A spray gun's trigger straddles the body with two ears of 1.5 mm sheet, and this part joins them and pushes back a collar on the paint needle, which runs through the middle between them. From the middle plane, the ears' outer faces lie at 11.7 mm on each side and have 8.1 mm holes; the needle is 3 mm thick, crosses at right angles, wanders 0.25 mm above and below the part's axis during a pull, and may be tilted 5.3 degrees to it either way. The collar's flat face is 6.35 mm across and normally resists with 27 N, but a violent pull makes that 270 N; the part must go in from one side after the trigger is hung, come out again for service, and resist thinner, and 8,000 are needed a year.

I make it a headed pin in 304 stainless, cold headed, grooved, cross-drilled in a jig and tumbled.

The needle sets the thickness. Its wander takes 0.25 mm and the tilt another 0.37 mm at the ends of the hole, so the hole is 4.4 mm, with 0.7 mm round the needle. A 7.95 mm pin leaves nearly 1.8 mm of metal on each side of it. With the collar pushing just beside the hole, 270 N bends the pin with about 135 × 8.25 = 1,100 Nmm, some 100 MPa at the drilled section, well below yield.

A 9.5 mm head stops it at one ear. Beyond the other, a 7 mm groove takes a standard E-clip, so it comes out with a screwdriver. Head and clip stand 23.8 mm apart over 23.4 mm of trigger, so the pin can swivel freely.

CAD program (FreeCAD, mm):

```python
"""Drive pin."""

import FreeCAD as App
import Part
from FreeCAD import Vector

PLAY = 0.05
DRIVE_CLIP = (7, 14, 0.9)
EAR_HALF = 11.7
PIN_HEAD = 1.8
DRIVE_HEAD = 9.5
DRIVE_D = 8
DRIVE_HOLE = 4.4
PIN_TAIL = 1.5
PIN_HALF = EAR_HALF + 0.2


def clip_pin(d, head, clip):
    """A headed pin through both ears, grooved for its E-clip; z = 0 is its middle."""
    groove, far, near, land = clip[0], -PIN_HALF, PIN_HALF, -PIN_HALF - clip[2] - 0.1
    points = [
        (0, near + PIN_HEAD),
        (head / 2 - 0.5, near + PIN_HEAD),
        (head / 2, near + PIN_HEAD - 0.5),
        (head / 2, near),
        (d / 2, near),
        (d / 2, far),
        (groove / 2, far),
        (groove / 2, land),
        (d / 2, land),
        (d / 2, land - PIN_TAIL + 0.3),
        (d / 2 - 0.3, land - PIN_TAIL),
        (0, land - PIN_TAIL),
    ]
    profile = Part.makePolygon([Vector(x, 0, z) for x, z in points + points[:1]])
    return Part.Face(profile).revolve(Vector(0, 0, 0), Vector(0, 0, 1), 360)


pin = clip_pin(DRIVE_D - PLAY, DRIVE_HEAD, DRIVE_CLIP)
needle_hole = Part.makeCylinder(
    DRIVE_HOLE / 2, 2 * DRIVE_D, Vector(-DRIVE_D, 0, 0), Vector(1, 0, 0)
)

result = pin.cut(needle_hole)
Part.show(result)
```
